This bracket joins the wafer aligner's spindle to the lift slide that raises it by 50 mm. Heights are above the deck with the lift down; x runs from the spindle's axis toward the slide, y across.

**Slide:** its moving face is at x = 45, 44 mm wide, from z = 60 to 170. It has M4 threads at y = ±14, z = 145.

**Spindle:** a 42 mm square housing from z = 167 to 229, with its motor of the same width below, down to 143. The side toward the slide is at x = 21 and has M4 threads at y = ±7, z = 212. The spindle comes as a finished unit and goes on last.

Spindle and motor weigh 0.5 kg. If a wafer's edge, 100 mm from the axis, catches on something, the lift pushes with 50 N. Wafer hands pass above the housing, so stay below z = 229 and within 75 mm of the axis. We need 40 a year.

The slide ends at z = 170 and the spindle's threads are at 212, so the bracket has to climb as well as reach across. I make it one L-shaped piece of 6061, 42 mm wide, milled from a block. One piece has no joint that could shift the spindle.

The lower part is a plate 8 mm thick on the slide's face. It stays 16 mm from the motor, which leaves room for the heads of its two M4 screws. From z = 190 to 224 the bracket is 24 mm thick and bears on the housing. The spindle's two screws enter from the slide's side, where a key reaches them above the slide. Their heads are sunk 5 mm, so that M4 x 25 screws go 6 mm into the housing.

The plate is weakest across its two screw holes. A caught wafer gives 50 x 141 = 7.1 N m, and over 352 mm³ that is 20 MPa.

The inside corner has a radius of 8.5 mm, so a stout cutter can work across the full width. The bracket is anodised black.

The part in OpenSCAD (millimetres):

```openscad
// Aligner bracket.

$fn = 96;
eps = 0.01;

HEAD_Z = 259;
CLEARANCE = 4.5;  // M4
CAP_HEAD = 7;     // M4

MOTOR = 42;
SLIDE_H = 32;
SLIDE_FACE = [14, 85];     // half spacing, height
SPINDLE_RISE = 30;
SPINDLE_PORT_Z = -17;
SPINDLE_SIDE = 7;          // half spacing

LIFT_POST_X = 77;
LIFT_Z = 60;
LIFT_FACE_X = LIFT_POST_X - SLIDE_H;

face = LIFT_FACE_X;
plate = 8;
sink = 5;
corner_r = 8.5;

// A cutter along x, from one x to another.
module bore(x, y, z, d, depth)
    translate([x, y, z])
        rotate([0, 90, 0])
            cylinder(d = d, h = depth);

module outline()
    offset(r = -corner_r) offset(delta = corner_r)
        polygon([
            [face - plate, 130], [face, 130], [face, 224],
            [MOTOR / 2, 224], [MOTOR / 2, 190], [face - plate, 190]
        ]);

// Clearance holes for the screws into the lift table.
module lift_table_screws()
    for (side = [-1, 1])
        bore(face - plate - eps, side * SLIDE_FACE[0], LIFT_Z + SLIDE_FACE[1],
             CLEARANCE, plate + 2 * eps);

// Clearance holes and counterbores for the screws into the spindle.
module aligner_spindle_screws()
    for (side = [-1, 1]) {
        y = side * SPINDLE_SIDE;
        z = HEAD_Z - SPINDLE_RISE + SPINDLE_PORT_Z;
        bore(MOTOR / 2 - eps, y, z, CLEARANCE, face - MOTOR / 2 + 2 * eps);
        bore(face - sink, y, z, CAP_HEAD + 1, sink + eps);
    }

difference() {
    rotate([90, 0, 0])
        linear_extrude(height = MOTOR, center = true)
            outline();
    lift_table_screws();
    aligner_spindle_screws();
}
```
